On a hand-held repeater pipette, the head guides the thumb button and covers the dose dial. Sizes in mm: x back from the shells' seam, z up from the sole.
- Shells: it rests on z 141.2. Two 2.9 screws along x, at y ±11.8, z 131, clamp it between faces at x 0.15 and 2.55. A 3.15 peg comes from the back at y 0, z 138, x 10.25 to 11.6.
- Dial: axis x −18.5, ring bore 52, top z 156.4. Its spoke needs a stop at each end of its turn.
- Scale plate: 48.6 across, 2.5 thick, on z 158.8, lifted by fingernail; the cap's hooks turn inside 16.7.
- Stem: 4 across, at x 5. Return spring, 8.5 across, stands on z 161 with up to 6.5 N.
- Guide collar: 10.9 across; its lower face moves between z 172.2 and 181, with 9 N sideways.
- Button: comes down to z 183.7.

Everything this piece guides moves along the stem, so it is moulded in ABS along that axis, with 2 mm walls. The holes across the pull, in the legs and the tab, are drilled in a jig and need no slides.

The spring's well is 8.9 mm wide at its floor, which is 2 mm thick with a 4.3 mm hole for the stem. At z 170.7 it steps out to 11.2 mm for the collar, 1.5 mm below the collar's lowest position. The tower ends at z 183, which leaves 0.7 mm under the pressed button, and its mouth is flared to lead the collar in.

Two legs, 2.4 x 6 mm at the screws, pass down inside the dial's ring. They fasten the head and stop the spoke. Side load at the collar would rock the head on these two screws, so a tab at the back of the skirt hooks over the peg.

The cover has a recess for the scale plate and a notch at the front for the fingernail.

CAD program (CadQuery, mm):

```python
"""Head."""

import cadquery as cq
from math import cos, pi, radians, sin, sqrt, tan

DRAFT = 0.6
WALL = 2
PLAY = 0.2
PITCH = 1
IDLE = 1.8
SETTING = 4
STROKE = IDLE + SETTING * PITCH
NECK_HALF, NECK_REAR, NECK_SIDE = 21.4, 12.8, 3.3
SHELF_Z = 141.2
SCREW_Y = 11.8
SCREW_Z = 131
CLEAR = 3.2
DIAL_X = -18.5
DIAL_R = 28.2
COVER_Z = 156.8
COVER_R = 26.2
COVER_H = 3.4
NOTCH_W = 13.5
CREASE = 0.8
SCALE_Z = 158.8
SCALE_R = 24.3
SECTOR = 56
CAP_R = 10
EYE_R = 8.8
TOWER_Z, TOWER_PLAN, SHOULDER_H, SKIRT_X, TOWER_DRAFT = 183, [(-10.7, 8.8), (5.5, 14), (9, 13.8)], 12, 1.8, 1
STEM_X = 5
WELL_Z = 161
WELL_D = 9
LEG_X, LEG_T, LEG_W, LEG_TAIL = 0.15, 2.4, 6, 4.5
TIE_X, TIE_HALF, TIE_Z = (10.25, 11.6), 3.8, 138  # a tab of the skirt, on a peg of the rear shell
COLLAR_D = 11
COLLAR_Z = 178
STEP_Z = COLLAR_Z - STROKE - 1.5  # the collar stays clear of this step in the well
LEG_LEAN = tan(radians(DRAFT))


def polar(radius, angle, x=0):
    return (x + radius * cos(radians(angle)), radius * sin(radians(angle)))


def drafted(x, z, radius, amount, angle=DRAFT):
    """A disc at (x, 0, z) extruded with draft: it narrows on its way, or widens if the angle is negative."""
    end = radius - abs(amount) * tan(radians(angle))
    return cq.Workplane(obj=cq.Solid.makeCone(radius, end, abs(amount), cq.Vector(x, 0, z), cq.Vector(0, 0, amount)))


def pegs(tip, root, d, places):
    """Bosses or holes along x at (y, z), d across."""
    return cq.Workplane("YZ", origin=(tip, 0, 0)).pushPoints(places).circle(d / 2).extrude(root - tip)


def both(y, z):
    return [(y, z), (-y, z)]


def tower_section(z, spread, inset):
    """Outline of the head at height z, from the tower (spread 0) to the shoulders (spread 1)."""
    inner = CAP_R + 0.4
    shoulder = [polar(inner, SECTOR, DIAL_X), polar(NECK_HALF / sin(radians(SECTOR)), SECTOR, DIAL_X), (NECK_SIDE, NECK_HALF)]
    right = [(a[0] + (b[0] - a[0]) * spread, a[1] + (b[1] - a[1]) * spread) for a, b in zip(TOWER_PLAN, shoulder)]
    left = [(x, -y) for x, y in right]
    section = (
        cq.Workplane("XY", origin=(0, 0, z))
        .moveTo(*left[0])
        .lineTo(*left[1])
        .lineTo(*left[2])
        .threePointArc((NECK_REAR, 0), right[2])
        .lineTo(*right[1])
        .lineTo(*right[0])
        .threePointArc((DIAL_X + inner, 0), left[0])
        .close()
        .val()
    )
    section = section.fillet2D(2.8, section.Vertices())
    if back := inset + (z - SHELF_Z) * tan(radians(TOWER_DRAFT)):
        section = section.offset2D(-back, "intersection")[0]
    return section


def tower(inset):
    start = COVER_Z + COVER_H - 0.7 * inset
    sections = [tower_section(start + SHOULDER_H * (0.3 * t + 0.7 * t**3), (1 + cos(pi * t)) / 2, inset) for t in (k / 12 for k in range(13))]
    foot = tower_section(SHELF_Z, 1, inset)
    top = tower_section(TOWER_Z - inset, 0, inset)
    body = (
        cq.Workplane(obj=cq.Solid.makeLoft([foot, sections[0]], True))
        .union(cq.Workplane(obj=cq.Solid.makeLoft(sections)))
        .union(cq.Workplane(obj=cq.Solid.makeLoft([sections[-1], top], True)))
    )
    if not inset:
        body = body.faces(">Z").edges().fillet(WALL)
    return body


def legs(top):
    """The head's two legs, which pass inside the dial ring and stop its spoke"""
    grow = 2 * LEG_LEAN * LEG_TAIL
    height = top - SCREW_Z + LEG_TAIL
    x, y = (LEG_T - grow) / 2, (LEG_W - grow) / 2
    leg = (
        cq.Workplane("XY", origin=(LEG_X + LEG_T / 2, SCREW_Y, top))
        .polyline([(-x, -y), (x, -y), (x, y - 1), (x - 1, y), (-x, y)])
        .close()
        .offset2D(height * LEG_LEAN, "intersection")
        .extrude(-height, taper=DRAFT)
    )
    return leg.union(leg.mirror("XZ"))


def well(z, radius, width):
    """The outside of the spring well from height z up, with the rib that joins it to the rear wall"""
    height = TOWER_Z - z
    grow = 2 * LEG_LEAN * height
    rib = cq.Workplane("XY", origin=(STEM_X + 5, 0, TOWER_Z)).rect(10 + grow, width + grow).extrude(-height, taper=DRAFT)
    return drafted(STEM_X, z, radius, height, -DRAFT).union(rib)


def head_room():
    """The hollow of the head, with the spring well standing in it"""
    skirt = (
        cq.Workplane("XY", origin=(SKIRT_X - 20, 0, COVER_Z))
        .rect(40, 70)
        .extrude(SHELF_Z - COVER_Z - 1, taper=-DRAFT)
        .union(drafted(DIAL_X, COVER_Z, DIAL_R + 0.3, SHELF_Z - COVER_Z - 1, -DRAFT))
    )
    return (
        tower(WALL)
        .intersect(drafted(DIAL_X, COVER_Z, DIAL_R + 0.3, TOWER_Z - COVER_Z))
        .cut(well(WELL_Z - WALL, WELL_D / 2 + 1.6, 7))
        .cut(well(STEP_Z - WALL, COLLAR_D / 2 + 1.6, 9))
        .cut(legs(TOWER_Z))
        .union(skirt)
    )


drilled = True

head = drafted(DIAL_X, COVER_Z, COVER_R, COVER_H, 2).faces(">Z").edges().fillet(0.5)

# seat of the scale plate
head = head.cut(cq.Workplane("XY", origin=(DIAL_X, 0, SCALE_Z)).circle(SCALE_R + PLAY).extrude(COVER_H))

# notch for a fingernail
notch = (
    cq.Workplane("YZ", origin=(DIAL_X, 0, SCALE_Z))
    .polyline([(-NOTCH_W / 2, 0), (NOTCH_W / 2, 0), (NOTCH_W / 2 + WALL, WALL), (-NOTCH_W / 2 - WALL, WALL)])
    .close()
    .extrude(-COVER_R - 1)
)
head = head.cut(notch).union(tower(0))

# a crease at each end of the rim
creases = (
    cq.Workplane("XY", origin=(DIAL_X, 0, COVER_Z + 2 * COVER_H))
    .polarArray(COVER_R, -SECTOR, 2 * SECTOR, 2)
    .polygon(4, 2 * (CREASE + sqrt(2) * 2 * COVER_H * LEG_LEAN))
    .extrude(-2 * COVER_H, taper=DRAFT)
)
head = head.cut(creases).cut(head_room()).union(legs(COVER_Z))

# ties the skirt down, so that the head can't nod
tie = (
    cq.Workplane("XY", origin=((TIE_X[0] + TIE_X[1]) / 2, 0, SHELF_Z))
    .rect(TIE_X[1] - TIE_X[0], 2 * TIE_HALF)
    .extrude(TIE_Z - LEG_TAIL - SHELF_Z, taper=DRAFT)
)
head = head.union(tie)

head = head.cut(drafted(STEM_X, WELL_Z, WELL_D / 2 - 0.05, TOWER_Z - WELL_Z + 1, -0.5))
head = head.cut(drafted(STEM_X, STEP_Z, COLLAR_D / 2 + 0.1, TOWER_Z - STEP_Z + 1, -0.5))

# lead-in for the collar
lead_in = cq.Solid.makeCone(COLLAR_D / 2, COLLAR_D / 2 + 1, 2, cq.Vector(STEM_X, 0, TOWER_Z - 1))
head = head.cut(cq.Workplane(obj=lead_in))

head = head.cut(cq.Workplane("XY", origin=(STEM_X, 0, WELL_Z - 1)).circle(2.15).extrude((WALL + 0.5) / 2, both=True))
head = head.cut(cq.Workplane("XY", origin=(DIAL_X, 0, COVER_Z)).circle(EYE_R).extrude(COVER_H, both=True))

if drilled:
    head = head.cut(pegs(-1, 4, CLEAR, both(SCREW_Y, SCREW_Z)))
    head = head.cut(pegs(TIE_X[0] - 1, NECK_REAR, CLEAR, [(0, TIE_Z)]))

result = head
```
